High in a lift mast this part steadies an upright ram, 80 mm across and lowered in from above, and anchors two lift chains; all sizes are from the ram's axis. It sits on the top edge of a cross tie that lies 60 to 80 mm behind, bears a hose stay 146 mm wide and 10 thick at its back edge, and takes two M16 chain anchors 97 mm either side and 40 behind, each pulling up with 8.4 kN, their nuts turned from below with a socket 36 mm across its outside. Hoses run up 45 to 54 mm behind, across 52 mm; a moving bar passes 49 mm ahead near the middle, 21 ahead from 74 to 125 mm out, and 10 behind beyond 135; 100 are needed a year.

One flat plate can do all three jobs, because ram, hoses and chains all cross the same level. I laser it from 15 mm S355 and weld it to the tie.

The ram stands in an 81 mm hole that is open at the front. The plate reaches 20 mm past the axis, so the mouth is only 70 mm wide and the tube can't leave forwards. A notch 58 mm wide behind the hole takes the hoses with 3 mm to spare on each side; a separate clamp has to hold them.

The chains pull 20 mm in front of the tie. 8.4 kN x 20 mm = 168 N m on each side, over the 91 mm between notch and edge, makes 49 MPa. Those 20 mm also let the socket on to the nuts. Beyond 62 mm from the middle, the front edge steps back to leave room for the passing bar.

CAD program (FreeCAD, mm):

```python
"""Ram clip. The ram's axis is at x = 0, y = 1115; ahead is +y, and the plate's top is at z = 0."""

import math
import FreeCAD as App
import Part
from FreeCAD import Vector

SIDES = (-1, 1)
CLEAR = {3: 3.4, 4: 4.5, 5: 5.5, 6: 6.6, 8: 9, 10: 11, 12: 13.5, 16: 17.5}
MAST_Y = 1000
RAIL_DEPTH = 120
RAIL_T = 15
STAGE_STEP_Y = 20
OUTER_Y = MAST_Y + RAIL_DEPTH / 2
MIDDLE_Y = OUTER_Y + STAGE_STEP_Y
INNER_Y = MIDDLE_Y + STAGE_STEP_Y
TIE_Y = INNER_Y - RAIL_DEPTH / 2
FREE_Y = 1115
FREE_CHAIN_X = 97
FREE_ANCHOR_Y = TIE_Y + RAIL_T + 20


def outline(*corners):
    """A face of lines and arcs through corners; a corner (u, v, r) is rounded."""
    points, ends, arcs = [Vector(c[0], c[1], 0) for c in corners], [], []
    for k, (corner, p) in enumerate(zip(corners, points)):
        if len(corner) < 3 or not corner[2]:
            ends.append((p, p))
            arcs.append([])
            continue
        a, b = (points[k - 1] - p).normalize(), (points[(k + 1) % len(points)] - p).normalize()
        half = a.getAngle(b) / 2
        back, middle = corner[2] / math.tan(half), corner[2] / math.sin(half) - corner[2]
        ends.append((p + a * back, p + b * back))
        arcs.append([Part.Arc(p + a * back, p + (a + b).normalize() * middle, p + b * back).toShape()])
    edges = []
    for k in range(len(points)):
        start, end = ends[k][1], ends[(k + 1) % len(points)][0]
        edges += arcs[k]
        if (end - start).Length > 1e-6:
            edges.append(Part.LineSegment(start, end).toShape())
    return Part.Face(Part.Wire(edges))


def symmetric(*corners):
    """An outline from its right half."""
    return outline(*corners, *((-c[0], *c[1:]) for c in reversed(corners)))


def span(u0, u1, v0, v1, r=0):
    return outline((u0, v0, r), (u1, v0, r), (u1, v1, r), (u0, v1, r))


def holes(d, *points):
    return [Part.makeCylinder(d / 2, 15, Vector(x, y, -15)) for x, y in points]


clip = symmetric((120, TIE_Y), (120, 1100, 10), (62, 1105, 10), (62, FREE_Y + 20, 4)).extrude(Vector(0, 0, -15))
cuts = holes(81, (0, FREE_Y))
cuts.append(span(-29, 29, TIE_Y + 18, FREE_Y - 20, 5).extrude(Vector(0, 0, -15)))  # room for the hoses; their clamp isn't drawn
cuts += holes(CLEAR[16], *((s * FREE_CHAIN_X, FREE_ANCHOR_Y) for s in SIDES))
for cut in cuts:
    clip = clip.cut(cut)

result = clip.removeSplitter()
Part.show(result)
```
